This floor of a toy robot carries its running gear; 200,000 yearly. Datum: paper (z), body seam (y, front negative), middle (x). The shells leave an opening 34.7 mm wide from y −20.2 to 18, with grooves at z 5.9 to 7.6. Two 1.5 mm axles at y 7, z 7 carry 14.3 by 3 mm tyres at x ±8; a 1 mm gear pin lies at y 3.2, z 10.8. The axles and the pin carry gears up to 7.8 mm across, from x ±0.65 to ±4.85. A 1.2 mm front axle at y −13.1, z 4.2, rocking 1.6° each way, carries 8.4 mm rollers at x ±13.2. The gearbox's upper half screws on at x ±12.9, y 1.2, z 10.5, a sensor board at x ±9.6, y −16.5, z 9.8. Its 15 by 5 mm lamp shield reaches through at y −16.3. A 21.2 by 1 mm board stands upright, rear face at y −7.2, its switch lever at y −10.4. With its centre of mass at y 0, z 37 the toy must not fall backward.

Everything drops in from above, so the piece is a tray that a plain two-plate mould can form in ABS: a 1.2 mm floor, a 1.1 mm rim, and a 1.4 mm thick rail on each side for the shells' grooves.

The gearbox parts at axle height, so the axles lie in half-round seats 1.65 mm across, and the gear pin on three posts. A 1 mm partition between left and right gears forms the middle post. The tyres pass through slots 15.4 by 3.8 mm. The front axle can rock in a slot that is deeper beside the middle, over keepers that hold it in.

Bosses 3.6 mm across with 1.35 mm pilots take the screws, and two slotted posts hold the upright board.

At the rear a skid stands 1 mm off the paper, 8 mm behind the wheels. It touches at 7° of tilt, before the toy's centre of mass stands over the axle at atan(7 / 30) = 13°.

The part in FreeCAD (millimetres):

```python
"""Base plate. The black tray under the feet. Only its underside shows."""

import math
import FreeCAD as App
import Part
from FreeCAD import Vector

LEFT, RIGHT = 1, -1
BOTH = (LEFT, RIGHT)
DRAFT = 1
SLOPE = math.tan(math.radians(DRAFT))
RIB_DRAFT = 0.7
SMALL = dict(pilot=1.35, boss=3.6)
THIN = 1.1  # inner walls and ribs
PLAY = 0.15  # between moulded pieces
BASE_Z, BASE_T, BASE_X, BASE_R = 3.8, 1.2, 17.2, 4
BASE_Y = (-20.1, 17.9)
BASE_TOP = BASE_Z + BASE_T
RAIL_X, RAIL_Y, RAIL_Z = 19, (-14, 12), (6.2, 7.6)  # slides into the shells
ROLLER_X, ROLLER_Y, ROLLER_D, ROLLER_W = 13.2, -13.1, 8.4, 1.8
ROLLER_Z = ROLLER_D / 2
ROCKER_D = 1.2
ROCKER_L = 31.6
ROCKER_PLAY = 0.15
ROCKER_SWING = 1.6
ROLLER_HUB = (3, 2.8)
ROCKER_DROP = ROCKER_L / 2 * math.tan(math.radians(ROCKER_SWING))
SKID_Y, SKID_Z, SKID = 15, 1, (1.2, 3.6)  # clear of the paper, it catches the toy if it rocks back
MODULE = 0.3
WORM_WHEEL_TEETH, PINION_TEETH, AXLE_GEAR_TEETH = 24, 12, 24
TYRE_D = 14
WHEEL_X, AXLE_Y, AXLE_Z = 8, 7, TYRE_D / 2  # two thirds of the weight lie on the tyres
PARTITION_T, GEAR_ROOM_R, GEAR_ROOM_X, WORM_ROOM_R = 1, 4.3, 5, 2.3  # the partition keeps the left and right gears apart
AXLE_D = 1.5
AXLE_L = 12
AXLE_X = 0.75
AXLE_PLAY = 0.15
GEAR_PIN_D = 1
PIN_RISE = 45
PIN_POST_W = 2.4
PINION_X = 0.8
PINION_W = 2.2
WORM_WHEEL_W = 1.7
SPUR_CENTRES = MODULE * (PINION_TEETH + AXLE_GEAR_TEETH) / 2
PIN_Y, PIN_Z = AXLE_Y - SPUR_CENTRES * math.cos(math.radians(PIN_RISE)), AXLE_Z + SPUR_CENTRES * math.sin(math.radians(PIN_RISE))
WORM_PITCH_D = 3
WORM_X = PINION_X + PINION_W + WORM_WHEEL_W / 2
WORM_Y = PIN_Y - (MODULE * WORM_WHEEL_TEETH + WORM_PITCH_D) / 2
WHEEL_ROOM = (WHEEL_X - 1.9, WHEEL_X + 1.9, TYRE_D / 2 + 0.7)  # least x, most x, radius; it clears the tyre as stretched on its rim
TOWER_R = 4.1
DECK_X = 14.1
HOUSING_SCREW = (12.9, 1.2)
HOUSING_BOSS_TOP = 10.5
BOARD_T = 1
SENSOR_PITCH = 5
SENSOR_Y = -16.3
SHIELD_W = 5
SENSOR_BOARD_Z = 9.8
SENSOR_SCREW = (9.6, -16.5)
MAIN_Y = -7.2
MAIN_W = 21.2
POST_TOP = 13
POST_GRIP = 1.2
SLOT_PLAY = 0.1
SWITCH = (8.6, 4.5, 4.4)
SWITCH_LEVER = (2, 4, 1.5)
SWITCH_TRAVEL = 2


def closed_wire(*curves):
    return Part.Wire([c.toShape() for c in curves])


def oblong(x0, x1, y0, y1, radius=0, inset=0, z=0):
    """The outline at height z of a plan (least and most x, least and most y, corner radius), moved inward by inset."""
    x0, x1 = min(x0, x1) + inset, max(x0, x1) - inset
    y0, y1 = min(y0, y1) + inset, max(y0, y1) - inset
    if not radius:
        return Part.makePolygon([Vector(x0, y0, z), Vector(x1, y0, z), Vector(x1, y1, z), Vector(x0, y1, z), Vector(x0, y0, z)])
    r = radius - inset
    south = Part.LineSegment(Vector(x0 + r, y0, z), Vector(x1 - r, y0, z))
    north = Part.LineSegment(Vector(x1 - r, y1, z), Vector(x0 + r, y1, z))
    if y1 - y0 - 2 * r < 1e-6:  # round ends
        y = (y0 + y1) / 2
        return closed_wire(
            south,
            Part.Arc(Vector(x1 - r, y0, z), Vector(x1, y, z), Vector(x1 - r, y1, z)),
            north,
            Part.Arc(Vector(x0 + r, y1, z), Vector(x0, y, z), Vector(x0 + r, y0, z)),
        )
    k = r * (1 - math.sqrt(0.5))
    return closed_wire(
        south,
        Part.Arc(Vector(x1 - r, y0, z), Vector(x1 - k, y0 + k, z), Vector(x1, y0 + r, z)),
        Part.LineSegment(Vector(x1, y0 + r, z), Vector(x1, y1 - r, z)),
        Part.Arc(Vector(x1, y1 - r, z), Vector(x1 - k, y1 - k, z), Vector(x1 - r, y1, z)),
        north,
        Part.Arc(Vector(x0 + r, y1, z), Vector(x0 + k, y1 - k, z), Vector(x0, y1 - r, z)),
        Part.LineSegment(Vector(x0, y1 - r, z), Vector(x0, y0 + r, z)),
        Part.Arc(Vector(x0, y0 + r, z), Vector(x0 + k, y0 + k, z), Vector(x0 + r, y0, z)),
    )


def along_z(plan, z, start, end, angle=RIB_DRAFT):
    """A prism from start to end on a plan that is true at z and narrows upward by the angle (widens, if negative)."""
    slope = math.tan(math.radians(angle))
    return Part.makeLoft([oblong(*plan, inset=(h - z) * slope, z=h) for h in (start, end)], True, True)


def rod_x(d, x0, x1, y, z):
    return Part.makeCylinder(d / 2, abs(x1 - x0), Vector(min(x0, x1), y, z), Vector(1, 0, 0))


def trough(x0, x1, y, r, floor, top):
    """A bar along x with a round underside and a flat top."""
    x = min(x0, x1)
    a, b = Vector(x, y - r, floor + r), Vector(x, y + r, floor + r)
    c, d = Vector(x, y + r, top), Vector(x, y - r, top)
    outline = closed_wire(Part.Arc(a, Vector(x, y, floor), b), Part.LineSegment(b, c), Part.LineSegment(c, d), Part.LineSegment(d, a))
    return Part.Face(outline).extrude(Vector(abs(x1 - x0), 0, 0))


def gear_room(grow, way):
    """The left and right rooms for the gears in the base (way -1) or in the housing (way 1), or with grow the walls round both."""
    r = GEAR_ROOM_R + grow
    rise = math.radians(PIN_RISE)
    along = Vector(0, math.cos(rise), -math.sin(rise)) * r
    across = Vector(0, math.sin(rise), math.cos(rise)) * r
    pin, axle = Vector(-10, PIN_Y, PIN_Z), Vector(-10, AXLE_Y, AXLE_Z)
    slot = closed_wire(
        Part.LineSegment(pin + across, axle + across),
        Part.Arc(axle + across, axle + along, axle - across),
        Part.LineSegment(axle - across, pin - across),
        Part.Arc(pin - across, pin - along, pin + across),
    )
    foot = Vector(-10, PIN_Y - r - (PIN_Z - BASE_TOP) * SLOPE * way, BASE_TOP)
    front = Part.makePolygon([foot, Vector(-10, AXLE_Y, BASE_TOP), pin, Vector(-10, PIN_Y - r, PIN_Z), foot])
    room = Part.Face(slot).extrude(Vector(20, 0, 0)).fuse(Part.Face(front).extrude(Vector(20, 0, 0))).removeSplitter()
    x = GEAR_ROOM_X + grow
    if grow:
        plans = [(-x, x, -10, 20)]
    else:
        plans = [(hand * PARTITION_T / 2, hand * x, -10, 20) for hand in BOTH]
    return [room.common(along_z(plan, AXLE_Z, AXLE_Z if way > 0 else 0, 20, way * RIB_DRAFT)) for plan in plans]


def wheel_plan(hand):
    return (hand * WHEEL_ROOM[0], hand * WHEEL_ROOM[1], AXLE_Y - WHEEL_ROOM[2], AXLE_Y + WHEEL_ROOM[2], 1.5)


def pin_posts():
    """The bar from which the rooms leave three posts that carry the gear pin."""
    reach = PIN_POST_W / 2
    return along_z((-WHEEL_ROOM[0], WHEEL_ROOM[0], PIN_Y - reach, PIN_Y + reach), AXLE_Z, AXLE_Z, PIN_Z)


def tower_plan(radius):
    return (-WORM_X - radius, WORM_X + radius, WORM_Y - radius, WORM_Y + radius, radius)


def worm_room():
    """The plan of the room round both worms; its rear keeps clear of the wheels."""
    r = WORM_ROOM_R
    return (-WORM_X - r, WORM_X + r, WORM_Y - TOWER_R + THIN, WORM_Y + r, r)


def shaft_seats():
    """The seats of the two axles and of the gear pin, half in the base plate and half in the housing."""
    axles = [rod_x(AXLE_D + AXLE_PLAY, hand * GEAR_ROOM_X / 2, hand * (AXLE_X + AXLE_L + 0.3), AXLE_Y, AXLE_Z) for hand in BOTH]
    return [*axles, rod_x(GEAR_PIN_D - 0.04, -WHEEL_X, WHEEL_X, PIN_Y, PIN_Z)]


def rocker_slot(x0, x1, drop, wall=0):
    """A round-bottomed slot in which the rollers' axle can sink by drop, or with wall the keeper under it."""
    r = (ROCKER_D + ROCKER_PLAY) / 2 + wall
    floor = ROLLER_Z - ROCKER_D / 2 - drop - wall
    return trough(x0, x1, ROLLER_Y, r, floor, BASE_Z + 0.5 if wall else BASE_TOP + 0.1)


def screw_boss(x, y, foot, top, depth):
    boss_r, pilot_r = SMALL["boss"] / 2, SMALL["pilot"] / 2
    rib_slope, pilot_slope = math.tan(math.radians(RIB_DRAFT)), math.tan(math.radians(0.5))
    boss = Part.makeCone(boss_r + (top - foot) * rib_slope, boss_r, top - foot, Vector(x, y, foot))
    pilot = Part.makeCone(pilot_r - depth * pilot_slope, pilot_r + pilot_slope, depth + 1, Vector(x, y, top - depth))
    lead_in = Part.makeCone(pilot_r - 0.1, pilot_r + 0.4, 0.5, Vector(x, y, top - 0.3))  # the chamfer at the mouth of the hole
    return boss.cut(pilot).cut(lead_in)


def shield_plan(grow=0):
    r = SHIELD_W / 2 + grow
    return (-SENSOR_PITCH - r, SENSOR_PITCH + r, SENSOR_Y - r, SENSOR_Y + r, r)


slot_end, keeper = ROCKER_L / 2 + 0.25, 0.95
base = along_z((-BASE_X, BASE_X, *BASE_Y, BASE_R), RAIL_Z[1], BASE_Z, RAIL_Z[1], -DRAFT)
base = base.fuse(along_z((-RAIL_X, RAIL_X, *RAIL_Y, 1), RAIL_Z[1], *RAIL_Z, -DRAFT))
base = base.cut(along_z((THIN - BASE_X, BASE_X - THIN, BASE_Y[0] + THIN, BASE_Y[1] - THIN, BASE_R - THIN), BASE_TOP, BASE_TOP, 9, -DRAFT))
base = base.fuse(trough(-SKID[0] / 2, SKID[0] / 2, SKID_Y, SKID[1] / 2, SKID_Z, BASE_Z))  # tail skid
# lower half of the gearbox
below_axles = Part.makeBox(40, 40, AXLE_Z, Vector(-20, -20, 0))
for walls in gear_room(1, -1):
    base = base.fuse(walls.common(below_axles))
base = base.fuse(along_z((-WHEEL_ROOM[0], WHEEL_ROOM[0], WORM_Y, AXLE_Y + GEAR_ROOM_R + THIN), AXLE_Z, BASE_Z + 0.5, AXLE_Z))
base = base.fuse(along_z(tower_plan(TOWER_R), AXLE_Z, BASE_Z + 0.5, AXLE_Z))
base = base.fuse(pin_posts())
base = base.cut(along_z(worm_room(), AXLE_Z, BASE_TOP, AXLE_Z + 1, -DRAFT))
for room in gear_room(0, -1):
    base = base.cut(room)
base = base.fuse(rocker_slot(-1.5, 1.5, 0, keeper))
for hand in BOTH:
    base = base.fuse(along_z((hand * WHEEL_ROOM[1], hand * DECK_X, AXLE_Y - 1.8, AXLE_Y + 1.8), AXLE_Z, BASE_Z + 0.5, AXLE_Z))  # outer bearing
    base = base.cut(along_z(wheel_plan(hand), AXLE_Z, 1, AXLE_Z + 0.01, -RIB_DRAFT))
    base = base.fuse(screw_boss(hand * HOUSING_SCREW[0], HOUSING_SCREW[1], BASE_TOP, HOUSING_BOSS_TOP, HOUSING_BOSS_TOP - BASE_TOP))
    base = base.fuse(screw_boss(hand * SENSOR_SCREW[0], SENSOR_SCREW[1], BASE_TOP, SENSOR_BOARD_Z, SENSOR_BOARD_Z - BASE_TOP))
    base = base.fuse(along_z((hand * SENSOR_SCREW[0] - THIN, hand * SENSOR_SCREW[0] + THIN, BASE_Y[0] + 0.5, SENSOR_SCREW[1] - 1.2), BASE_TOP, BASE_TOP, RAIL_Z[1] - 0.3))
    # a roller's slot, and the keeper on which that end of its axle stops
    base = base.fuse(rocker_slot(hand * (SENSOR_SCREW[0] - 1), hand * (slot_end + keeper), ROCKER_DROP, keeper))
    base = base.cut(rocker_slot(hand * 1.5, hand * slot_end, ROCKER_DROP))
    for w, r in ((ROLLER_W / 2 + 0.25, ROLLER_Z + 0.3), (ROLLER_HUB[1] / 2 + PLAY, ROLLER_HUB[0] / 2 + 0.3)):
        base = base.cut(along_z((hand * (ROLLER_X - w), hand * (ROLLER_X + w), ROLLER_Y - r, ROLLER_Y + r, 0.3), BASE_Z, 1, BASE_TOP + 0.5, -DRAFT))
    # slotted post of the main board
    edge = MAIN_W / 2 + 1.5 * SLOT_PLAY
    base = base.fuse(along_z((hand * (edge - POST_GRIP), hand * (edge + THIN + 0.1), MAIN_Y - BOARD_T - THIN - 0.1, MAIN_Y + THIN + 0.1), POST_TOP, BASE_TOP, POST_TOP))
    slot = (hand * (edge - 3), hand * edge, MAIN_Y - BOARD_T - SLOT_PLAY, MAIN_Y + SLOT_PLAY)
    base = base.cut(along_z(slot, BASE_TOP, BASE_TOP, POST_TOP + 1, -0.55))
    base = base.cut(along_z(slot, POST_TOP - 0.8, POST_TOP - 0.8, POST_TOP + 0.1, -25))
base = base.cut(rocker_slot(-2, 2, 0.05))
for seat in shaft_seats():
    base = base.cut(seat)
base = base.cut(along_z(shield_plan(0.1), BASE_Z, 2, BASE_TOP + 0.5, -DRAFT))
reach, y = (SWITCH_LEVER[0] + SWITCH_TRAVEL + 1) / 2, MAIN_Y - BOARD_T - SWITCH[2] / 2
base = base.cut(along_z((-reach, reach, y - 1, y + 1, 0.4), BASE_Z, 3, BASE_TOP + 0.5, -DRAFT))

result = base.removeSplitter()
Part.show(result)
```
